Each track of a small crawler is driven by one toothed wheel at the top of its loop.
- The track has a pitch of 60 mm, measured along cords 8 mm outside its inner face. That face wraps the wheel at a radius of 87.5 mm, over 73 degrees.
- Its drive pockets are 12 mm wide across the track, 36 long and 17 deep.
- The wheel sits on a hub with a 39.9 mm spigot and four M8 threads on a 66 mm circle.
- Peak torque is 110 N m, in both directions.
- Sand and mud get between track and wheel.
- Required: 600 a year.

The cords run at 87.5 + 8 = 95.5 mm, a circumference of 600 mm, so ten teeth match the pitch. With 36 degrees between them, the 73-degree wrap holds two.

A flat plate is enough, because the pockets are only 12 mm wide. C45 plate of 9.53 mm leaves 1.2 mm on each side and resists sand better than mild steel. It is laser-cut, with no gear cutting: the teeth are plain tapers, 20 mm wide at the tip with 4 mm corners, which slip easily into 36 mm pockets. They reach 14.8 mm into the track.

If one tooth takes everything at its tip, it sees 110 / 0.102 = 1,078 N. At its 26 mm root that gives about 15 MPa.

The centre hole is 40.2 mm, with four 9 mm bolt holes round it. Four curved openings save about 0.5 kg and leave spokes about 22 mm wide.

CAD program (OpenSCAD, mm):

```openscad
// Sprocket.

$fn = 360;

T_HEAVY = 9.53;
CLEAR_8 = 9;
TRACK_PITCH = 60;
CORD = 8;
SPROCKET_TEETH = 10;
SPROCKET_TOOTH = 15;
SPROCKET_R = round(10 * (SPROCKET_TEETH * TRACK_PITCH / (2 * PI) - CORD)) / 10;
SPROCKET_PCD = 66;
SPROCKET_PILOT = 40;

rim = SPROCKET_R - 0.2;

function polar(radius, angle) = radius * [cos(angle), sin(angle)];

// A tapered tooth along +x, its two tip corners rounded.
module tooth(root = 14, tip = 10, r = 4) {
    corner = 90 + atan((root - tip) / (SPROCKET_TOOTH + 5));
    hull() {
        polygon([[rim - 5, -root], [rim, 0], [rim - 5, root]]);
        for (side = [-1, 1])
            translate([rim + SPROCKET_TOOTH - r, side * (tip - r / tan(corner / 2))])
                circle(r);
    }
}

// A round-ended slot along an arc about the origin.
module slot_arc(radius, start, end, width) {
    r = width / 2;
    polygon(concat(
        [for (a = [start:end]) polar(radius + r, a)],
        [for (a = [2:2:178]) polar(radius, end) + polar(r, end + a)],
        [for (a = [end:-1:start]) polar(radius - r, a)],
        [for (a = [182:2:358]) polar(radius, start) + polar(r, start + a)]
    ));
}

linear_extrude(T_HEAVY)
    difference() {
        union() {
            circle(rim);
            for (k = [0:SPROCKET_TEETH - 1])
                rotate(k * 360 / SPROCKET_TEETH)
                    tooth();
        }
        for (k = [0:3])
            rotate(90 * k)
                slot_arc(61, 22, 68, 24);
        circle(d = SPROCKET_PILOT + 0.2);
        for (k = [0:3])
            translate(polar(SPROCKET_PCD / 2, 45 + 90 * k))
                circle(d = CLEAR_8);
    }
```
